Crews want a coloured mark beside each of a drone's six motors that shows from the side and can be taken off again. That makes 1,200 a year.

It goes on the motor's plate, a disc 44 mm across and 2.5 mm thick; heights are from its underside. Above the disc turns the motor's bell, 44.6 mm across, and the propeller passes 34 mm up. Under the disc, screw heads reach out to a radius of 15.4 mm, and cooling slots to about 19 mm. Both must stay free.

At least 15 mm of colour should show above the disc. It sits in propeller wash, vibration and full sun, and no holes may be added to the disc.

The mark is a curved flag on a foot that tapes under the disc, so it needs no screw and peels off. ASA keeps its colour in sunlight, and 1,200 a year pays for a small mould.

The foot starts at a radius of 19 mm, where the slots end, and gives the tape a strip 3 mm deep and 20 mm wide. A step above it fits the disc's rim with 0.04 mm to spare; it sets the distance to the motor, so the tape doesn't have to.

The flag's inner face stands at 23.5 mm radius, which leaves 1.2 mm to the turning bell. It rises to 21 mm, so 18.5 mm show above the disc and the propeller passes well clear.

Flag and foot are both 2.5 mm thick. The flag tapers by 0.6° to leave the mould, and its inner face leans away from the bell as it rises.

The model, in OpenSCAD:

```openscad
/* Marker. A coloured flag beside the motor; its foot is stuck under the mount,
   clear of the screws, and its step lies on the mount's rim. */

$fn = 360;

BOND = 0.04;  // play of a bonded round seat
DRAFT = 0.6;  // degrees, on moulded pieces
MOUNT_D = 44;
MARKER_R = 23.5;
MARKER_T = 2.5;
MARKER_H = 21;
MARKER_W = 20;
MARKER_FOOT_R = 19;

outer = MARKER_R + MARKER_T;

// Piece of a ring, MARKER_W wide, from z = 0 to height; all its walls lean in by taper
module ring_piece(inner, height, taper = 0) {
    lean = height * tan(taper);
    half = MARKER_W / 2;
    intersection() {
        rotate_extrude()
            polygon([
                [inner, 0], [outer, 0],
                [outer - lean, height], [inner + lean, height]
            ]);
        rotate([90, 0, 90])
            linear_extrude(height = 2 * outer)
                polygon([
                    [-half, 0], [half, 0],
                    [half - lean, height], [lean - half, height]
                ]);
    }
}

module marker() {
    union() {
        ring_piece(MARKER_FOOT_R, -MARKER_T);         // foot
        ring_piece(MARKER_R, MARKER_H, DRAFT);        // flag
        ring_piece(MOUNT_D / 2 + BOND, MARKER_T);     // step
    }
}

marker();
```
